Mains plugs work loose in equipment racks. This part swings over a plug, keeps it in against a 30 N tug, and is released by finger. Each router has two, so 40,000 are needed a year.

Take the hinge axis as datum, in mm. It runs across the inlet at mid-height, 4.2 out from the wall.

- Hinge eyes: two upright plates 1 thick, inner faces 32.4 apart, with 1.8 holes on the axis.
- The inlet's flange is 31 wide and stands 3 out from the wall.
- The plug is 18 high and stands 26 to 28 out from that flange. Behind it comes a round boot of 10.5 diameter, centred at the axis's height.
- It must swing up clear of the plug, and go into the eyes without tools or extra parts.

A single bent wire can be hinge, arms and catch at once. I use 1.5 mm spring-hard 304 stainless, formed on a wire bender.

The ends turn outward into the eyes, so the legs are squeezed together to fit it. The program draws the wire as fitted. It is bent with each leg splayed 3° outward, about 33 mm apart at the hinge, so that it stays sprung in the eyes. The legs stand 30 mm apart and pass just in front of the flange.

The plug ends at most 31 mm from the wall. Legs of 29.5 mm put the cross wire 33.7 mm out, which leaves 2 to 4 mm before it stops the plug. In the middle the wire arches up over the boot in a saddle 10.5 mm deep. Its mouth is 9.5 mm, so the 10.5 mm boot snaps in, and it widens behind the mouth.

A 30 N tug puts 15 N in each leg. Over the 9.5 mm from leg to saddle that bends the wire at about 430 MPa, which hard wire stands.

The part in CadQuery (millimetres):

```python
"""Cord bail."""

import math
import cadquery as cq

BAIL_W = 30
BAIL_L = 29.5
BAIL_WIRE = 1.5
BAIL_R = 2.25
SADDLE_H, SADDLE_R, BAIL_END = 10.5, 4.5, 4.5
SADDLE_MOUTH, SADDLE_FLARE = 9.5, 25  # it snaps round that plug's boot of 10.5


def bail_path():
    """Corners of the bail's wire and their radii; it turns about x, with its legs along z. Over a plug, z points out from the wall and -y up."""
    x, flare = BAIL_W / 2, math.radians(SADDLE_FLARE)
    neck = (SADDLE_MOUTH + BAIL_WIRE) / 2 + BAIL_R * (1 - math.tan(math.pi / 4 + flare / 2))
    half = [(x + BAIL_END, 0, 0), (x, 0, 0), (x, 0, BAIL_L), (neck, 0, BAIL_L), (neck + SADDLE_H * math.tan(flare), -SADDLE_H, BAIL_L)]
    radii = [BAIL_R] * 3 + [SADDLE_R]
    return half + [(-x, y, z) for x, y, z in reversed(half)], radii + radii[::-1]


def rounded_wire(corners, radii):
    """Open wire through the corners, with each inner corner rounded to its radius."""
    points = [cq.Vector(*c) for c in corners]
    edges, start = [], points[0]
    for before, corner, after, r in zip(points, points[1:], points[2:], radii):
        u, v = (before - corner).normalized(), (after - corner).normalized()
        half_angle = u.getAngle(v) / 2
        setback = r / math.tan(half_angle)
        arc_start, arc_end = corner + u * setback, corner + v * setback
        arc_mid = corner + (u + v).normalized() * (r / math.sin(half_angle) - r)
        edges.append(cq.Edge.makeLine(start, arc_start))
        edges.append(cq.Edge.makeThreePointArc(arc_start, arc_mid, arc_end))
        start = arc_end
    edges.append(cq.Edge.makeLine(start, points[-1]))
    return cq.Wire.assembleEdges(edges)


corners, radii = bail_path()
bail = (
    cq.Workplane("YZ", origin=corners[0])
    .circle(BAIL_WIRE / 2)
    .sweep(rounded_wire(corners, radii))
)

result = bail
```
